Two track rollers hang under a sliding rail, one above the other, and share one pin. Heights are from the machine's base face.

The rail's underside is at 50 mm. It has a recess 9 mm wide and 3 mm deep, and an M6 screw comes through from above, reaching down to 46 mm. The upper roller, 19 mm in diameter, spans 30 to 41.8 mm. It has no inner ring: its needles run straight on a 10 mm seat. The lower roller has a 7 mm bore and spans 7.8 to 17.8 mm. A loose 16 mm spacer, its bore stepped from 10.1 to 7.3 mm at 19.7 mm, fills the gap between them, and the lower roller must be kept from dropping off.

Side loads are 100 N on the upper roller at 36 mm and up to 250 N on the lower at 12.8 mm, reversing every stroke. It runs greased, in a dry hall. Quantity: 300 a year.

Needles running on the pin itself decide the material: 16MnCr5, turned, case-hardened and ground on the seats.

The steps follow the stack. A 16 mm post stands against the rail from 50 down to 41.9 mm. Its lower face guides the upper roller with 0.1 mm of play, and its upper face gives the screw a broad seat. A spigot of 8.97 mm, 2.7 mm long, centres it in the recess without touching the floor. Then comes the 10 mm seat down to 20 mm, and a 7 mm nose for the lower roller. A 6 mm groove near the end takes a standard clip.

The 10 mm section under the post bends most: 250 × 29.1 + 100 × 5.9 = 7.9 N m, or 80 MPa at the full 10 mm. A grinding wheel can't finish a sharp corner between seat and post, so the seat has a relief there, 0.5 mm wide and 0.2 mm deep with a rounded root. It reaches 0.4 mm under the upper roller's end, where no needles run. The 9.6 mm left there bears 91 MPa, still low for this steel. The M6 thread is 8 mm deep and ends in the thick post, above the roller seat.

The model, in FreeCAD:

```python
"""Roller pin."""

from math import radians, tan

import FreeCAD as App
import Part
from FreeCAD import Vector

BREAK = 0.5
RAIL_W = 50
PIN_D, POST_D, PIN_SPIGOT_D, PIN_SPIGOT, PIN_THREAD = 10, 16, 9, 3, 8
PIN_NOSE_D, PIN_STEP, PIN_END = 7, 20, 4.5  # the cam roller's seat
RELIEF_W, RELIEF = 0.5, 0.2  # width and depth, where the lever roller's seat meets the post
CAM_ROLLER, LEVER_ROLLER = (22, 10, 7.8), (19, 11.8, 30)  # diameter, width, height of the lower face; the cam roller is the lower one
ROLLER_PLAY = 0.1
CLIP_D = 6
CLIP_T = 0.7
POST_LOW = LEVER_ROLLER[2] + LEVER_ROLLER[1] + ROLLER_PLAY
CLIP_W = CAM_ROLLER[2] - ROLLER_PLAY - CLIP_T
PITCH = {3: 0.5, 4: 0.7, 5: 0.8, 6: 1, 8: 1.25, 10: 1, 12: 1.75}  # M10 is fine
RUN_OUT = 2.5  # pitches of tap drill under a blind thread


def half_section(points):
    """The section of a turned piece, from (radius, z) points."""
    corners = [Vector(r, 0, z) for r, z in points]
    return Part.Face(Part.makePolygon(corners + corners[:1]))


def turned(section):
    """The section, revolved about the z axis."""
    return section.revolve(Vector(0, 0, 0), Vector(0, 0, 1), 360)


def tapped(d, depth):
    """A thread down from z = 0, with the tap drill's run-out."""
    core, end = d - PITCH[d], depth + RUN_OUT * PITCH[d]
    return turned(half_section([(0, 0), (d / 2, 0), (d / 2, -depth), (core / 2, -depth), (core / 2, -end), (0, -end - core / 2 * tan(radians(20)))]))


def roller_pin_profile():
    nose, r, post, spigot, top = PIN_NOSE_D / 2 - 0.005, PIN_D / 2 - 0.005, POST_D / 2, PIN_SPIGOT_D / 2 - 0.015, RAIL_W + PIN_SPIGOT - 0.3
    return [(0, PIN_END), (nose - BREAK, PIN_END), (nose, PIN_END + BREAK), (nose, CLIP_W - 0.05), (CLIP_D / 2, CLIP_W - 0.05), (CLIP_D / 2, CLIP_W + CLIP_T), (nose, CLIP_W + CLIP_T),
            (nose, PIN_STEP), (r - BREAK, PIN_STEP), (r, PIN_STEP + BREAK), (r, POST_LOW), (post, POST_LOW), (post, RAIL_W), (spigot, RAIL_W), (spigot, top - 0.3), (spigot - 0.3, top), (0, top)]


def relief_section():
    """The groove under the post, in which the wheel that grinds the seat runs out."""
    r = PIN_D / 2 - 0.005
    low, high = Vector(r, 0, POST_LOW - RELIEF_W), Vector(r, 0, POST_LOW)
    arc = Part.Arc(low, Vector(r - RELIEF, 0, POST_LOW - RELIEF_W / 2), high)
    return Part.Face(Part.Wire([arc.toShape(), Part.LineSegment(high, low).toShape()]))


pin = turned(half_section(roller_pin_profile()))
pin = pin.cut(turned(relief_section()))
pin = pin.cut(tapped(6, PIN_THREAD).translated(Vector(0, 0, roller_pin_profile()[-1][1])))

result = pin
Part.show(result)
```
